Two of these turn a piston's rise into the opening of two gripper fingers; 2,000 a year. Take the pivot as origin: a 3 mm hardened pin, in a slot 3.1 wide. A 2 mm pin in the piston rod lies 7.5 to the side and moves from 1.05 below pivot height to 1.05 above. Both levers, facing each other, work on that pin inside a slit 2.1 wide in the rod, which is 4 mm thick there. Above the pivot the finger has a pocket, 3 along its travel and 3.2 across, with corners of radius 0.8, open below from 6.5 up to 9.1. It must move from 1 mm inside the pivot to 1 mm outside. On the way up the lever passes a window 3.2 wide. The load is 27.5 N on each lever at the rod's pin, up to 180 cycles a minute. The levers should be identical, and cheap enough that only surfaces that need it are ground.

At the ends of the stroke the rod's pin is √(7.5² + 1.05²) = 7.57 mm from the pivot. A travel of 2 mm from 2.1 mm then asks for a tip arm of 7.57 × 2 / 2.1 = 7.21 mm.

The lever is flat, 3 mm thick, milled from stainless 420 and hardened against wear. Only the pivot hole is ground, to 3.03 mm. The round tip is 2.95 mm in its 3 mm pocket, and the fork is 2.05 mm on its 2 mm pin. That 0.05 mm of play at each is the price of leaving them as milled; together they take about 0.1 mm off the finger's travel.

The fork lets the pin shift 0.07 mm along it as the lever swings, and is open at its end so that the lever can be hooked onto a pin already in the rod. It is thinned to 0.95 mm, all on one side of the middle plane, so two identical levers lie side by side in the slit.

The tip's neck is 1.6 mm thick. With 29 N at the tip it bends to 29 × 4.2 / 2.17 = 56 MPa.

The part in build123d (millimetres):

```python
"""Elbow lever, drawn flat: the pivot lies along z, the fork points to -x and the tip, which is up in the gripper, to +y."""

import math
from build123d import *

EDGE, LEAD = 0.3, 0.5  # broken edge, lead-in
SEAL_RAMP = 30
PIVOT_Y = 7.5
STROKE, TRAVEL = 2.1, 2  # of the piston, and of each finger
CENTRE_PIN_D = 2
ELBOW_ARM = math.hypot(PIVOT_Y, STROKE / 2)
TIP_ARM = ELBOW_ARM * TRAVEL / STROKE
ELBOW_T, ELBOW_R, ELBOW_HOLE, ELBOW_FILLET = 3, 2.5, 3.03, 1.1
TIP_D, TIP_T, TIP_FROM, TIP_NECK, TIP_ROOT = 3, 1.6, 3, 1.8, 3.6
PRONG_T, PRONG_FROM, PRONG_PAST, PRONG_GAP, JAW_BACK = 0.95, 4.8, 0.9, 0.05, 0.3
ELBOW_PLAY = 0.05  # of the tip in its pocket and of the fork on its pin, which run as milled and hardened


def ramp(rise, angle=SEAL_RAMP):
    """Length of a cone that rises so far on the radius."""
    return rise / math.tan(math.radians(angle))


def turned(*steps):
    """Half section of a round shape, from (diameter, z) along its outline."""
    with BuildSketch(Plane.XZ) as half:
        ends = [(0, z) for d, z in (steps[-1], steps[0]) if d]
        with BuildLine():
            Polyline(*[(d / 2, z) for d, z in steps], *ends, close=True)
        make_face()
    return half.sketch


def recess(d, mouth, floor, lead=EDGE, angle=45):
    """Half section of a flat-bottomed bore with its lead-in."""
    return turned((d + 2 * lead, mouth), (d, mouth + math.copysign(ramp(lead, angle), floor - mouth)), (d, floor))


def elbow_outline():
    with BuildSketch() as outline:
        Circle(ELBOW_R)
        Rectangle(ELBOW_ARM + PRONG_PAST, 2 * ELBOW_R, align=(Align.MAX, Align.CENTER))
        Polygon((-TIP_ROOT / 2, 0), (TIP_ROOT / 2, 0), (TIP_NECK / 2, TIP_ARM), (-TIP_NECK / 2, TIP_ARM), align=None)
        with Locations((0, TIP_ARM)):
            Circle((TIP_D - ELBOW_PLAY) / 2)
        fillet([v for v in outline.vertices() if 1 < v.Y < TIP_ARM - LEAD and LEAD < abs(v.X) < ELBOW_R], ELBOW_FILLET)
        with Locations((JAW_BACK - ELBOW_ARM - ELBOW_R, 0)):
            SlotCenterToCenter(2 * ELBOW_R, CENTRE_PIN_D + ELBOW_PLAY, mode=Mode.SUBTRACT)
        chamfer(outline.vertices().group_by(Axis.X)[0], EDGE)
    return outline.sketch


span = 2 * ELBOW_ARM
with BuildPart() as lever:
    extrude(elbow_outline(), ELBOW_T / 2, both=True)
    # the tip is thinned to enter the finger; the forks of the two levers lie side by side in the rod
    for z, way in ((TIP_T / 2, 1), (-TIP_T / 2, -1)):
        with BuildSketch(Plane.XY.offset(z)):
            with Locations((0, TIP_FROM)):
                Rectangle(span, span, align=(Align.CENTER, Align.MIN))
        extrude(amount=way * ELBOW_T, mode=Mode.SUBTRACT)
    for z, way in ((PRONG_GAP + PRONG_T, 1), (PRONG_GAP, -1)):
        with BuildSketch(Plane.XY.offset(z)):
            with Locations((-PRONG_FROM, 0)):
                Rectangle(span, span, align=(Align.MAX, Align.CENTER))
        extrude(amount=way * ELBOW_T, mode=Mode.SUBTRACT)
    for side in (-ELBOW_T / 2, ELBOW_T / 2):
        revolve(recess(ELBOW_HOLE, side, -side), Axis.Z, mode=Mode.SUBTRACT)

result = lever.part
```
